Fill the seam between a robot arm's painted side cover and its housing, so that no crevice is left for food or wash water.

The cover has a rebate round its rim, 3 mm wide and 1.2 mm deep, open to the outside. Behind it metal meets metal, so the depth is fixed once the screws are tight. From the shoulder axis (forward, up), the outer edge follows these arcs, joined by straight tangents: radius 65 about (0, 0), 57 about (0, 345); hollow, 100 about (111, 135) and 170 about (181, 200); bowed, 256 about (175, 228) and 300 about (216, 97).

Jets reach 80 °C, and disinfectants are used. The seam is opened only for service. 600 are needed a year.

The rebate fixes the closed height, so thickness sets the squeeze: 1.5 mm sheet pressed to 1.2 mm gives 20%. Soft white silicone bears the heat and cleaning.

The piece is flat and of constant thickness, so a steel-rule die cuts it whole from sheet. A closed loop has no joint to leak, unlike a cord cut to length.

The inner edge lies against the rebate's wall, 3 mm inside the outline. The outer edge is cut 0.6 mm inside the outline, because squeezing drives it outward. Rubber keeps its volume and can spread only outward here, so its 2.4 mm width grows to 2.4 × 1.5 / 1.2 = 3.0 mm, flush by this sum. Cut only 0.3 mm inside, it would grow from 2.7 mm to 2.7 × 1.5 / 1.2 = 3.4 mm, and stand 0.4 mm proud. How flush it really ends must be tried on the first covers, and the die's outer edge corrected if needed.

The model, in OpenSCAD:

```openscad
// Arm gasket.

$fn = 360;

UPPER_ARM = 345;
REBATE = 3;
COVER_GASKET = 1.5;  // its thickness, squeezed 20%
GASKET_SPREAD = 0.6;  // how far inside the outline its outer edge is cut: a fifth of the rebate's width, to end flush
CHEEK = [[0, 0, 65], [111, 135, -100], [181, 200, -170], [0, UPPER_ARM, 57], [175, 228, 256], [216, 97, 300]];  // (x, y, radius), hollow where negative
eps = 0.01;

// The direction from the centres to the straight run between two circles that follow each other anticlockwise.
function tangent(c0, c1) =
    let (d = [c1[0] - c0[0], c1[1] - c0[1]])
    atan2(d[1], d[0]) - acos((c0[2] - c1[2]) / norm(d));

function full_turn(a) = a - 360 * floor(a / 360);

// The arc on circle c from angle a to angle b, clockwise where the circle is hollow.
function arc(c, a, b, inset) =
    let (
        r = c[2] - inset,
        sweep = r > 0 ? full_turn(b - a) : -full_turn(a - b),
        steps = ceil(abs(sweep) * $fn / 360)
    )
    [for (i = [0 : steps])
        let (t = a + sweep * i / steps)
        [c[0] + r * cos(t), c[1] + r * sin(t)]];

// The outline that wraps those circles.
module outline(circles, inset = 0) {
    n = len(circles);
    polygon([
        for (i = [0 : n - 1])
            let (
                before = circles[(i + n - 1) % n],
                c = circles[i],
                after = circles[(i + 1) % n]
            )
            each arc(c, tangent(before, c), tangent(c, after), inset)
    ]);
}

module cover_gasket() {
    difference() {
        linear_extrude(COVER_GASKET)
            outline(CHEEK, inset = GASKET_SPREAD);
        translate([0, 0, -eps])
            linear_extrude(COVER_GASKET + 2 * eps)
                outline(CHEEK, inset = REBATE);
    }
}

cover_gasket();
```
